Between a painting robot's upright first axis and its shoulder stands this housing, sealed and purged against solvent vapour, 150 a year. From that axis and the joint plane (x right, y rearward, z up), a reducer enters from below, its 364 mm flange seated at z = 30 and its 316 mm case above; an equal one lies along y at x = 225, z = 490, seated at y = -150 with its case toward -y, and both have sixteen M12 on a 340 mm circle and a motor 155 mm off their axis. The arm sweeps the room behind y = -152 above z = 250, dips lower beyond x = 203, where all above z = 72 stays free, and brings up to 6 kN m, while 45 kN can strike a 40 mm stop pin 70 deep at x = -212 in the underside (z = 2), a 56 mm pin 44 deep at x = 118, z = 295 in the face toward the arm, or an M8 damper at (171, -122, 228). Under the foot lies a fixed 474 mm ring, its top at z = -2. An 8 mm gauge pin zeroes each axis, in reamed holes at x = 214.4, y = 57.5 through the foot and at x = 287.6, z = 228.9 in the face toward the arm; covers will be drawn to suit.

A closed hollow shape with two machined seats at right angles suits a cored sand casting. At 150 a year a pattern is affordable and a die is not, and A356 keeps the moving mass low. It must be heat-treated to T6: 45 kN on the shoulder's pin, 25 mm off the face, presses the mouth of its seat with about 135 MPa, and T6 yields at 165, the metal as cast at about 85.

The lower part is a round drum, and a cheek rises from its front to the shoulder, leaving the room behind free for the arm. Outer walls are 9 mm, the cheek's wall toward the arm 12 and the deck 14. The floor is 18, because the arm's moment crosses it from the drum to the lower reducer's ring.

Round each reducer the metal is 35 mm deep, so the M12 threads get 24 mm, two diameters. The stop pins sit in bosses at least 92 mm across, and the damper's seat is backed by solid metal. Toward the axis, the flange's recess leaves only 7 mm beside the lower pin up to z = 30; the blow comes along y, past that thin side.

An opening in the deck at z = 250 and one in the front of the cheek let gears and motors in, and serve as core prints. Sides have 1.2 degrees of draft, and machined faces carry 3 mm of stock.

CAD program (build123d, mm):

```python
"""Turret."""

import math
from functools import cache
from typing import NamedTuple
from build123d import *

def point(axis, u, v, w):
    return Vector({"x": (w, u, v), "y": (u, w, v), "z": (u, v, w)}[axis])


def polar(r, angle, centre=(0, 0)):
    return centre[0] + r * math.cos(math.radians(angle)), centre[1] + r * math.sin(math.radians(angle))


def bolt_circle(r, count, start=0, centre=(0, 0)):
    return [polar(r, start + 360 * k / count, centre) for k in range(count)]


def grid(us, vs):
    return [(u, v) for u in us for v in vs]


def disc(d, centre=(0, 0)):
    return [(*centre, d / 2)]


def shifted(ring, by):
    return [(u + by[0], v + by[1], *rest) for u, v, *rest in ring]


def corners(points):
    """The outline through corner points (u, v, radius)."""
    ring = []
    for a, b, c in zip(points[-1:] + points, points, points[1:] + points[:1]):
        r = b[2] if len(b) > 2 else 0
        p, q = (Vector(*a[:2]) - Vector(*b[:2])).normalized(), (Vector(*c[:2]) - Vector(*b[:2])).normalized()
        turn = q.cross(p).Z
        centre = Vector(*b[:2]) + (p + q) * (r / abs(turn) if r else 0)
        ring.append((centre.X, centre.Y, math.copysign(r, turn)))
    return ring


def oblong(u0, u1, v0, v1, r=0):
    return corners([(u0, v0, r), (u1, v0, r), (u1, v1, r), (u0, v1, r)])


def square(size, r=0, centre=(0, 0)):
    return shifted(oblong(-size / 2, size / 2, -size / 2, size / 2, r), centre)


def swung(spot, angle):
    return polar(math.hypot(*spot), math.degrees(math.atan2(spot[1], spot[0])) + angle)


def normals(ring):
    """The outward normal of the tangent that leaves each circle, in degrees."""
    return [math.degrees(math.atan2(b[1] - a[1], b[0] - a[0]) - math.acos(max(-1, min(1, (a[2] - b[2]) / math.dist(a[:2], b[:2])))))
            for a, b in zip(ring, ring[1:] + ring[:1])]


def inset(ring, by, least=3):
    if len(ring) == 1:
        return [(*ring[0][:2], ring[0][2] - by)]
    out, leaves = [], normals(ring)
    for (u, v, r), a, b in zip(ring, leaves[-1:] + leaves, leaves):
        turn = (b - a) % 360
        new = r - by if r < 0 or r - by >= min(least, r) else min(least, r)
        out.append((*polar((r - by - new) / math.cos(math.radians(turn / 2)), a + turn / 2, (u, v)), new))
    return out


def segments(ring):
    """Lines (start, end) and arcs (start, middle, end) of an outline."""
    if len(ring) == 1:
        return [tuple(polar(ring[0][2], a + k, ring[0]) for k in (0, 90, 180)) for a in (0, 180)]
    out, leaves = [], normals(ring)
    for c, following, a, b in zip(ring, ring[1:] + ring[:1], leaves[-1:] + leaves, leaves):
        turn = (b - a) % 360 if c[2] > 0 else -((a - b) % 360)
        if abs(c[2]) > 1e-9:
            out.append(tuple(polar(c[2], a + turn * k, c) for k in (0, 0.5, 1)))
        if math.dist(polar(c[2], b, c), polar(following[2], b, following)) > 1e-6:
            out.append((polar(c[2], b, c), polar(following[2], b, following)))
    return out


def round_about(ring, count, start=0.0):
    """Spots at even steps round an outline."""
    path = wire("z", ring, 0)
    return [tuple(round(c) for c in tuple(path.position_at((k + start) / count))[:2]) for k in range(count)]


def wire_of(axis, parts, at):
    spots = [[point(axis, *p, at) for p in part] for part in parts]
    return Wire([Edge.make_line(*p) if len(p) == 2 else Edge.make_three_point_arc(*p) for p in spots])


def wire(axis, ring, at):
    if len(ring) == 1:
        return Wire.make_circle(ring[0][2], Plane(point(axis, *ring[0][:2], at), point(axis, 1, 0, 0), point(axis, 0, 0, 1)))
    return wire_of(axis, segments(ring), at)


def sketch(axis, ring, at):
    return Face(wire(axis, ring, at))


def prism(axis, ring, start, end):
    return Solid.extrude(sketch(axis, ring, start), point(axis, 0, 0, end - start))


def pad(axis, ring, start, end, mode=Mode.ADD):
    """Extrudes an outline in the part that is being built."""
    extrude(sketch(axis, ring, start), amount=abs(end - start), dir=point(axis, 0, 0, end - start).normalized(), mode=mode)


def lofted(axis, *levels):
    return Solid.make_loft([wire(axis, ring, at) for ring, at in levels], ruled=True)


def drafted(axis, ring, start, end, parting, angle=None):
    """An outline that is widest at the parting and narrows by the draft toward both ends."""
    slope = math.tan(math.radians(angle or DRAFT))
    levels = sorted({start, end} | ({parting} if min(start, end) < parting < max(start, end) else set()))
    return lofted(axis, *((inset(ring, abs(at - parting) * slope), at) for at in levels))


def turned_outline(profile):
    """(r, z) anticlockwise; a third size is a chamfer, or a radius if negative. Square outside corners get the lead-in."""
    points = []
    for a, b, c in zip(profile[-1:] + profile, profile, profile[1:] + profile[:1]):
        p, q = Vector(*a[:2]) - Vector(*b[:2]), Vector(*c[:2]) - Vector(*b[:2])
        plain = b[0] > 0 and q.cross(p).Z > 0 and abs(p.dot(q)) < 1e-6 and min(p.length, q.length) > 1.4
        size = b[2] if len(b) > 2 else LEAD_IN * plain
        points += [tuple(Vector(*b[:2]) + w.normalized() * size)[:2] for w in (p, q)] if size > 0 else [(*b[:2], -size)]
    return corners(points)


def lathe_section(profile):
    return sketch("y", turned_outline(profile), 0)


def spun(profile, axis="z", centre=(0, 0)):
    """A profile (r, distance along the axis) turned about an axis."""
    solid = Solid.revolve(lathe_section(profile), 360, Axis.Z)
    return solid.moved(Location(Plane(point(axis, *centre, 0), point(axis, *polar(1, SEAM), 0), point(axis, 0, 0, 1))))


class Pocket(NamedTuple):
    """Milled from top to floor within an outline and round an island; fit: a seat that is finished to size."""
    axis: str
    top: float
    floor: float
    ring: list
    island: list = None
    fit: bool = False

    def solids(self):
        room = prism(self.axis, self.ring, self.top, self.floor)
        return [room - prism(self.axis, self.island, self.top, self.floor) if self.island else room]


class Holes(NamedTuple):
    """kind: "tap", "clear" (for a screw of size d), "countersunk", "spot", "ream" or "drill"; sink: depth of the counterbore;
    turns: the holes are repeated at these angles about Z; place: the frame that they are given in; fine: a fine thread's pitch."""
    axis: str
    top: float
    floor: float
    spots: list
    d: float
    kind: str = "clear"
    sink: float = 0
    turns: tuple = (0,)
    place: Location = Location()
    fine: float = 0

    @property
    def pitch(self):
        return self.fine or PITCH[self.d]

    @property
    def drill(self):
        if self.kind == "tap":
            return round(self.d - self.pitch + 0.001, 1)
        return CLEARANCE[self.d] if self.kind in ("clear", "countersunk") else self.d

    @property
    def depth(self):
        return abs(self.top - self.floor)

    @property
    def drilled(self):
        return self.depth + (3 * self.pitch if self.kind == "tap" else {"spot": 0, "ream": 2}.get(self.kind, 0.5))

    def mouths(self):
        """A place at each mouth, z pointing out of the hole."""
        out = point(self.axis, 0, 0, self.top - self.floor)
        return [self.place * Rot(0, 0, a) * Location(Plane(point(self.axis, *s, self.top), point(self.axis, *polar(1, SEAM), 0), out)) for a in self.turns for s in self.spots]

    def solids(self):
        r = self.drill / 2
        if self.kind == "tap":
            mouth = [(r, -self.depth), (self.d / 2, -self.depth), (self.d / 2, 0)]
        elif self.kind == "countersunk":
            mouth = [(r, r - COUNTERSINK * self.d / 2), (COUNTERSINK * self.d / 2, 0)]
        else:
            mouth = [(r, -self.sink), (COUNTERBORE[self.d] / 2, -self.sink), (COUNTERBORE[self.d] / 2, 0)] if self.sink else [(r, 0)]
        hole = Solid.revolve(sketch("y", corners([(0, -self.drilled - r * DRILL_POINT * (self.kind != "spot")), (r, -self.drilled), *mouth, (0, 0)]), 0), 360, Axis.Z)
        return [hole.moved(place) for place in self.mouths()]


def machine(features):
    """Cuts pockets and holes in the part that is being built."""
    for feature in features:
        add(feature.solids(), mode=Mode.SUBTRACT, clean=False)


def tapped(axis, top, way, spots, d, depth):
    return Holes(axis, top, top + way * depth, spots, d, "tap")


class Gear(NamedTuple):
    module: float
    teeth: int
    start: float
    end: float

    @property
    def pitch(self):
        return self.module * self.teeth / 2

    @property
    def tip(self):
        return self.pitch + self.module


def seen(frame, spots, axis):
    """Spots of a frame's XY plane as they lie along an axis."""
    keep = {"x": (1, 2), "y": (0, 2), "z": (0, 1)}[axis]
    return [tuple(tuple((frame * Pos(*s[:2])).position)[k] for k in keep) + tuple(s[2:]) for s in spots]


def frame(origin, z, x):
    return Location(Plane(origin, x, z))


PITCH = {3: 0.5, 4: 0.7, 5: 0.8, 6: 1, 8: 1.25, 10: 1.5, 12: 1.75, 16: 2, 24: 3}
CLEARANCE = {3: 3.4, 4: 4.5, 5: 5.5, 6: 6.6, 8: 9, 10: 11, 12: 13.5, 16: 17.5}
COUNTERBORE = {3: 6.5, 4: 8, 5: 10, 6: 11, 8: 15, 10: 18, 12: 20, 16: 26}
COUNTERSINK = 2.24  # ISO 10642
DRILL_POINT = math.tan(math.radians(31))
LEAD_IN = 0.5
SEAM = 37
DRAFT = 1.2
STOCK = 3  # left on cast faces that are machined
SHOULDER = (225, 490)
SHOULDER_RANGE = (-150, 20)
OVERRUN = 0.5
DAMPER_L = 64
DAMPER_STUD = 14
PIN_SHANK = (40, 70)
SHOULDER_PIN_HEAD = (32, 38)
SHOULDER_PIN_SHANK = (56, 44)
PIN_BOSS = (92, 82)
TURN_PIN = (212, 180)
GAUGE_PIN = 8
TURN_ZERO = polar(222, 15)
SHOULDER_ZERO = (128, -236)
SHOULDER_ZERO_AT = 15
RING_D = 474


class Drive(NamedTuple):
    """A hollow cycloidal reducer with its centre gear, along z from the output face; the motor lies toward +x."""
    ratio: int
    length: float
    flange: tuple  # diameter, from, to
    case: float
    carrier: float
    hub: float
    pipe: float
    case_bolts: tuple  # spots, size
    carrier_bolts: tuple
    hub_screws: tuple
    gear: Gear
    bearing: tuple  # bore, outside, width
    seal: tuple
    reach: float  # to the motor
    dowel: tuple  # clocks the carrier on its link
    bolt_length: float  # of the carrier's bolts, which go two diameters into the link
    boss: float  # the link's thickness there

    @property
    def seat(self):
        return self.flange[2]

    @property
    def bearing_at(self):
        return self.gear.end + 4

    @property
    def top(self):
        return self.bearing_at + self.bearing[2] + self.seal[2]


MOTOR_PINION = Gear(2.5, 23, 0, 28)
BIG_GEAR = Gear(2.5, 101, 124, 149)
BIG = Drive(35, 110, (364, 30, 60), 316, 264, 166, 100, (bolt_circle(170, 16, 11.25), 12), ([polar(100, a + b) for a in (90, 210, 330) for b in (-22, 0, 22)], 16),
            (bolt_circle(74, 6), 8), BIG_GEAR, (120, 150, 16), (100, 120, 12), BIG_GEAR.pitch + MOTOR_PINION.pitch, polar(100, 30), 120, 50)
OUTPUT_1 = -30
OUTPUT_2 = -90
MOTOR_2_ANGLE = 223.5
DRIVE_1 = frame((0, 0, OUTPUT_1), (0, 0, 1), (0, 1, 0))
DRIVE_2 = frame((0, OUTPUT_2, 0), (0, -1, 0), point("y", *polar(1, MOTOR_2_ANGLE), 0))  # from the shoulder
TURRET_WALL, TURRET_UNDER, DECK = 9, 2, 250
TURRET_FLOOR = 18  # it carries the arm's moment from the drum to the reducer's ring
CHEEK_IN = -152
CHEEK_OUT = -338
TEARDROP_FACE = -345
TURRET_PLAN = corners([(-381, CHEEK_OUT, 328), (520, CHEEK_OUT, 20), (520, -120, 20), (199, -120, 20), (199, 292, 150), (-381, 292, 290)])
DRUM = oblong(-460, 201, -60, DECK + 9, 24)
CHEEK = [(150, 100, 58), (240, 400, 165), (200, 560, 145), (-440, 150, 45)]
CHEEK_BEVEL = ((20, 2), (370, 300), 130, -200)  # its line on the front, how far it moves out, and by which y
SKIRT = ((RING_D / 2, TURRET_UNDER), (196, 72))
TEARDROP = [(0, -60, 180), (-60, -2, 262), (0, 58, 178), (-206, -240, 180), (-256, -290, 112)]  # from the shoulder
DECK_OPENING = corners([(-160, -128, 120), (160, -128, 120), (160, 150, 60), (96, 262, 20), (-96, 262, 20), (-160, 150, 60)])
DECK_LID_SPOTS = grid((-170, 170), (-40, 30, 135)) + grid((-45, 45), [-139]) + grid((-135, 135), (-112, 215)) + grid((-80, 0, 80), [273]) + [(-290, 120)]
TURRET_FRONT, LOWER_DAMPER, DAMPER_NOTCH, DAMPER_BACKING = 203, (171, -122, 228), (-97, 194), 30  # the damper's foot; the notch's side and floor
UPPER_DAMPER = (77, -127, 222)
BACK_LUG_MEETS = (UPPER_DAMPER[0] - DAMPER_L - SHOULDER_PIN_HEAD[0] / 2, UPPER_DAMPER[2])  # from the shoulder, as seen from the arm: where the stop pin lies when it meets the arm's own damper
SHOULDER_PIN, CHEEK_ZERO = shifted([swung(BACK_LUG_MEETS, OVERRUN - SHOULDER_RANGE[0]), swung(SHOULDER_ZERO, -SHOULDER_ZERO_AT)], SHOULDER)


def box_beyond(axis, start, end, size=3000):
    return prism(axis, square(size), start, end)


def pin_seat(axis, face, way, spot, shank=PIN_SHANK):
    return Pocket(axis, face, face + way * shank[1], disc(shank[0], spot), fit=True)


def gauge_hole(axis, top, floor, spot):
    return Holes(axis, top, floor, [spot], GAUGE_PIN, "ream")


TURN_PIN_SEAT = pin_seat("z", TURRET_UNDER, 1, polar(*TURN_PIN))
SHOULDER_PIN_SEAT = pin_seat("y", CHEEK_IN, -1, SHOULDER_PIN, SHOULDER_PIN_SHANK)
LOWER_DAMPER_SEAT = tapped("x", LOWER_DAMPER[0], -1, [LOWER_DAMPER[1:]], 8, DAMPER_STUD + 3)


def turret_body(wall):
    """Drum, sloping cheek and teardrop boss, less a wall; the pattern keeps what stands above the deck and below the foot as prints."""
    plan = prism("z", inset(TURRET_PLAN, wall), -100, 900)
    cheek = drafted("y", inset(CHEEK, wall), CHEEK_OUT - 10, 30, 0) & prism("z", inset(corners([(-381, CHEEK_OUT, 328), (520, CHEEK_OUT), (520, 292), (-381, 292, 290)]), wall), -100, 900)
    slope = max(cheek.faces(), key=lambda f: f.area * (f.geom_type == GeomType.PLANE and f.normal_at().Z > 0.5))
    cheek = cheek.fillet(22 - wall, [e for e in slope.edges() if e.center().Y < -100 and e.center().X < 60 and e.length > 100])
    (a, b), move, by = CHEEK_BEVEL[:2], *CHEEK_BEVEL[2:]
    out = Vector(b[1] - a[1], 0, a[0] - b[0]).normalized()
    bevel = Plane(point("y", *a, CHEEK_OUT), z_dir=out * (by - CHEEK_OUT) - Vector(0, move, 0)).offset(-wall)
    with BuildPart() as body:
        add(drafted("y", inset(DRUM, wall), CHEEK_OUT - 10, 300, 0) & plan)
        add(cheek)
        split(bisect_by=bevel, keep=Keep.BOTTOM)
        add(drafted("y", inset(shifted(TEARDROP, SHOULDER), wall - 5), TEARDROP_FACE - STOCK + (wall and 23), 32, 0))
    return body.part


@cache
def turret_skin():
    with BuildPart() as skin:
        add(turret_body(0))
        (foot, low), (neck, high) = SKIRT
        add(spun([(0, -40), (foot - 3, -40, 0), (foot, low), (neck, high), (0, high + 8)]))
    return skin.part


def turret_open():
    """What lies behind the cheek, above the deck and to its right, and under the foot."""
    seat = prism("y", disc(BIG.flange[0] + 6, SHOULDER), CHEEK_IN - 1, OUTPUT_2 - BIG.seat + STOCK)
    room = corners([(-600, DECK), (TURRET_FRONT, DECK), (TURRET_FRONT, SKIRT[1][1]), (700, SKIRT[1][1]), (700, 900), (-600, 900)])
    notch = prism("y", oblong(LOWER_DAMPER[0], TURRET_FRONT + 20, DAMPER_NOTCH[1], DECK + 20, 8), CHEEK_IN, DAMPER_NOTCH[0])
    return [prism("y", room, CHEEK_IN, 500) + notch - seat, box_beyond("z", TURRET_UNDER, -100)]


@cache
def turret_core():
    seat_1, seat_2 = OUTPUT_1 + BIG.seat, OUTPUT_2 - BIG.seat
    with BuildPart() as core:
        add(turret_body(TURRET_WALL))
        pad("x", oblong(CHEEK_IN - 12, 500, DECK - 14, 900), -600, 700, Mode.SUBTRACT)
        pad("z", oblong(TURRET_FRONT - 16, 700, CHEEK_IN - 12, 60), 0, DECK, Mode.SUBTRACT)
        pad("y", oblong(LOWER_DAMPER[0] - DAMPER_BACKING, 700, DAMPER_NOTCH[1] - 12, DECK + 20, 12), CHEEK_IN - 12, DAMPER_NOTCH[0] + 14, Mode.SUBTRACT)
        add(box_beyond("z", TURRET_UNDER + TURRET_FLOOR, -100), mode=Mode.SUBTRACT)
        pad("z", disc(BIG.flange[0] + 36), 0, seat_1 + 35, Mode.SUBTRACT)
        pad("y", disc(BIG.flange[0] + 8, SHOULDER), CHEEK_IN, seat_2 - 35, Mode.SUBTRACT)
        pad("z", disc(PIN_BOSS[0], polar(*TURN_PIN)), 0, TURRET_UNDER + PIN_BOSS[1], Mode.SUBTRACT)
        pad("y", [(*SHOULDER_PIN, PIN_BOSS[0] / 2 + 4), (*SHOULDER, 100)], CHEEK_IN, seat_2 - 35, Mode.SUBTRACT)
        pad("y", disc(PIN_BOSS[0], SHOULDER_PIN), CHEEK_IN, SHOULDER_PIN_SEAT.floor, Mode.SUBTRACT)
        pad("y", disc(40, CHEEK_ZERO), CHEEK_IN, CHEEK_IN - 22, Mode.SUBTRACT)
        pad("z", disc(BIG.case - 2 * STOCK), -10, seat_1 + 40)
        pad("z", disc(BIG.flange[0] + 6 - 2 * STOCK), -10, seat_1 - STOCK)
        pad("y", disc(BIG.case - 2 * STOCK, SHOULDER), seat_2 + 20, seat_2 - 40)
        pad("z", inset(TURN_PIN_SEAT.ring, STOCK), -10, TURRET_UNDER + PIN_BOSS[1] + 1)
        pad("y", inset(SHOULDER_PIN_SEAT.ring, STOCK), CHEEK_IN + 1, SHOULDER_PIN_SEAT.floor - 1)
        pad("z", DECK_OPENING, DECK - 20, DECK + 5)
        pad("y", inset(shifted(TEARDROP, SHOULDER), 30), TEARDROP_FACE + 40, TEARDROP_FACE - STOCK - 1)
    return core.part


@cache
def turret_casting():
    with BuildPart() as casting:
        add(turret_skin())
        add(turret_open(), mode=Mode.SUBTRACT)
        add(turret_core(), mode=Mode.SUBTRACT)
    return casting.part


TEARDROP_SCREWS = round_about(inset(TEARDROP, 10), 16, 0.3)
TURRET_CUTS = [
    Pocket("z", TURRET_UNDER, OUTPUT_1 + BIG.seat, disc(BIG.flange[0] + 6)),
    Pocket("z", OUTPUT_1 + BIG.seat, OUTPUT_1 + BIG.seat + 37, disc(BIG.case), fit=True),
    tapped("z", OUTPUT_1 + BIG.seat, 1, seen(DRIVE_1, BIG.case_bolts[0], "z"), 12, 24), TURN_PIN_SEAT,
    Pocket("y", OUTPUT_2 - BIG.seat + STOCK, OUTPUT_2 - BIG.seat, disc(BIG.flange[0] + 8, SHOULDER)),
    Pocket("y", OUTPUT_2 - BIG.seat, OUTPUT_2 - BIG.seat - 37, disc(BIG.case, SHOULDER), fit=True),
    tapped("y", OUTPUT_2 - BIG.seat, -1, shifted(seen(DRIVE_2, BIG.case_bolts[0], "y"), SHOULDER), 12, 24),
    Pocket("y", TEARDROP_FACE - STOCK, TEARDROP_FACE, inset(shifted(TEARDROP, SHOULDER), -12)),
    tapped("y", TEARDROP_FACE, 1, shifted(TEARDROP_SCREWS, SHOULDER), 5, 13),
    tapped("z", DECK, -1, DECK_LID_SPOTS, 5, 16),
    gauge_hole("z", TURRET_UNDER, 36, TURN_ZERO), gauge_hole("y", CHEEK_IN, CHEEK_IN - 10, CHEEK_ZERO),
    SHOULDER_PIN_SEAT._replace(top=SHOULDER_PIN_SEAT.floor, floor=CHEEK_IN + 0.5), LOWER_DAMPER_SEAT]

with BuildPart() as turret:
    add(turret_casting())
    machine(TURRET_CUTS)

result = turret.part
```
